The front of our robot vacuum rides on a swivelling roller, and this part holds that roller. Heights are from the floor, other places from the swivel's axis, in mm.

- It turns endlessly in a round socket, 48 across, whose ceiling is at 34.
- It grips a steel stem, 5 across, that turns in the robot. The stem's 7.5 head bears upward at 28.
- The roller is 26 across and 18.6 wide over its hubs. Its steel pin, 3 x 30, lies 8 behind the axis and 13 up. Owners take roller and pin out by hand to clear hair.
- Door sills up to 18 high must lift it without catching. Ahead of the socket the robot's underside is a ramp, which reaches the socket's edge at 17.

It normally carries 8 N, and grit gets everywhere. Plan for 60,000 a year.

The holder must slide on sills, and flex each time the pin snaps out. Acetal does both, and it moulds in two plates.

It is a bowl with 2 mm walls, 46 mm across, so it turns with 1 mm to spare in the socket. Its sole is 4.5 mm above the floor. In front it is cut to a 30 degree skid that starts 17.5 mm up. That is higher than the ramp's end, so a sill's edge leaves the ramp onto a slope, not against a wall.

The pocket is 19.6 mm wide at its mouth, and at the pin it leaves the roller 0.4 mm on each side.

The pin lies in slots that are open to the floor. At each end a finger, 2.5 mm wide, leaves about 2.7 mm for the 3 mm pin, which snaps past by hand. Small windows beside the fingers let the cavity reach their barbs, so no lifter is needed.

Behind the roller the pocket's wall stands 6 mm above the bowl. Its outer face carries on from the bowl's there, from 22.8 mm off the axis at 24 to 22.7 at 30. Trimmed like the rest of the pocket's housing, which ends inside the bowl's wall, that face would lean outward by 0.09 mm on the way up and drag in the mould, and the wall would be only about 0.8 mm thick. As it is, the wall is 1.3 mm thick and clears the socket by 1 mm.

A boss 9 mm across grips the stem over 6 mm, with a 4.96 mm hole.

The model, in CadQuery:

```python
"""Caster holder."""

import math
import cadquery as cq

DRAFT, SHUT = 0.6, 3  # on walls, and where the mould's halves shut on each other
PRESS = 0.04  # interference of steel pins in plastic
CASTER_D = 48
TRAIL = 8
CASTER_ROLLER_D = 26
CASTER_ROLLER_W = 18
Z_DOME = 34


def tan(degrees):
    return math.tan(math.radians(degrees))


SIDES = (1, -1)


def slab(x0, x1, y0, y1, z0, z1, r=0, draft=DRAFT, inset=0.0):
    """A block, drawn in by inset, that narrows from z0 toward z1."""
    sections = []
    for z, d in ((z0, inset), (z1, inset + abs(z1 - z0) * tan(draft))):
        section = cq.Sketch().rect(abs(x1 - x0) - 2 * d, abs(y1 - y0) - 2 * d)
        if r:
            section = section.vertices().fillet(r - d)
        sections.append(section.moved(cq.Location(((x0 + x1) / 2, (y0 + y1) / 2, z))))
    return cq.Workplane("XY").placeSketch(*sections).loft(ruled=True)


def shut_window(x0, x1, y0, y1, z, z0, z1):
    """An opening in which the mould's halves shut on each other: it has these sizes at z, and narrows from z0 toward z1."""
    return slab(x0, x1, y0, y1, z0, z1, draft=SHUT, inset=-abs(z - z0) * tan(SHUT))


def post(d, z0, z1, draft=DRAFT):
    """A round boss or cored hole, d across at z0."""
    high = z1 - z0
    return cq.Workplane(obj=cq.Solid.makeCone(d / 2, d / 2 - high * tan(draft), high, cq.Vector(0, 0, z0)))


Z_SKID, Z_CASTER_RIM, SKID_ANGLE, Z_POCKET = 4.5, 17.5, 30, 28  # the bowl's sole, its rim, which lies above the chassis' ramp, and the slope of its front
CASTER_PIN_L, POCKET_HALF = 30, CASTER_ROLLER_W / 2 + 0.8


def caster_bowl(under=0.0, top=24):
    """The holder's outside, or the room that lies so far inside it: a bowl whose front is a skid that leads the roller up a sill."""
    r, fall = CASTER_D / 2 - 1, Z_CASTER_RIM - Z_SKID
    bowl = (
        cq.Workplane("YZ")
        .polyline([
            (0, Z_SKID + under),
            (13 - under / 2, Z_SKID + under),
            (r - under, Z_CASTER_RIM + under / 3),
            (r - under + (0.2 if under else -0.2), top),
            (0, top),
        ])
        .close()
        .revolve(360, (0, 0, 0), (0, 1, 0))
    )
    x = r - 0.3 - under / math.sin(math.radians(SKID_ANGLE))
    skid = (
        cq.Workplane("XZ")
        .polyline([
            (x - 2 * fall / tan(SKID_ANGLE), Z_CASTER_RIM - 2 * fall),
            (x + 10, Z_CASTER_RIM + 10 * tan(SKID_ANGLE)),
            (40, 0),
            (0, -20),
        ])
        .close()
        .extrude(30, both=True)
    )
    return bowl.cut(skid)


def caster_pocket(z0, z1, inset=0.0):
    return slab(-30, CASTER_ROLLER_D / 2 + 1 - TRAIL, -POCKET_HALF, POCKET_HALF, z0, z1, r=5, inset=inset)


def pin_slots(inset=0.0):
    """The roller's pin lies in two slots that are open to the floor; round each slot's end there is room for a finger that snaps over it."""
    x, z, end = -TRAIL, CASTER_ROLLER_D / 2, CASTER_PIN_L / 2
    return [slab(x - 1.7, x + 4.2, s * (end - 3.2), s * (end + 0.7), Z_SKID - 1, z + 6.5 - inset, inset=inset) for s in SIDES]


def barb_windows():
    z, end = CASTER_ROLLER_D / 2, CASTER_PIN_L / 2
    return [shut_window(0.5 - TRAIL, 1.6 - TRAIL, s * (end - 2.6), s * (end + 0.1), z - 0.5, z + 9, z - 0.5) for s in SIDES]


x, z, end, r = -TRAIL, CASTER_ROLLER_D / 2, CASTER_PIN_L / 2, CASTER_D / 2 - 1

housings = caster_pocket(Z_SKID, Z_POCKET + 2, -1.9)
for slot in pin_slots(-1.6):
    housings = housings.union(slot)
# above the bowl, the rear wall carries on from its outer face and narrows upward
housings = housings.intersect(caster_bowl(0.8, 25).union(post(2 * r - 0.4, 24, Z_POCKET + 3, 1)))

holder = (
    caster_bowl()
    .cut(caster_bowl(2, 25))
    .union(housings)
    .union(post(9, Z_POCKET, Z_DOME))
    .cut(caster_pocket(Z_SKID - 1, Z_POCKET).intersect(post(2 * r - 2.6, Z_SKID - 1, Z_POCKET)))
)
for slot in pin_slots():
    holder = holder.cut(slot)
holder = holder.cut(cq.Workplane("XY", origin=(0, 0, 20)).circle((5 - PRESS) / 2).extrude(Z_DOME + 1 - 20))
holder = holder.cut(slab(x - 1.65, x + 1.65, -end, end, Z_SKID - 1, z + 1.5, draft=0.5))

finger = [(x + 1.6, z + 7), (x + 1.6, z - 0.5), (x + 1.1, z - 1.15), (x + 1.8, z - 2.8), (x + 2.8, z - 2.8), (x + 3.25, z + 7)]
for s in SIDES:
    holder = holder.union(
        cq.Workplane("XZ")
        .polyline(finger)
        .close()
        .extrude(20, both=True)
        .intersect(slab(x, x + 4, s * (end - 2.5), s * end, z + 7, Z_SKID))
    )
for window in barb_windows():
    holder = holder.cut(window)

result = holder
```
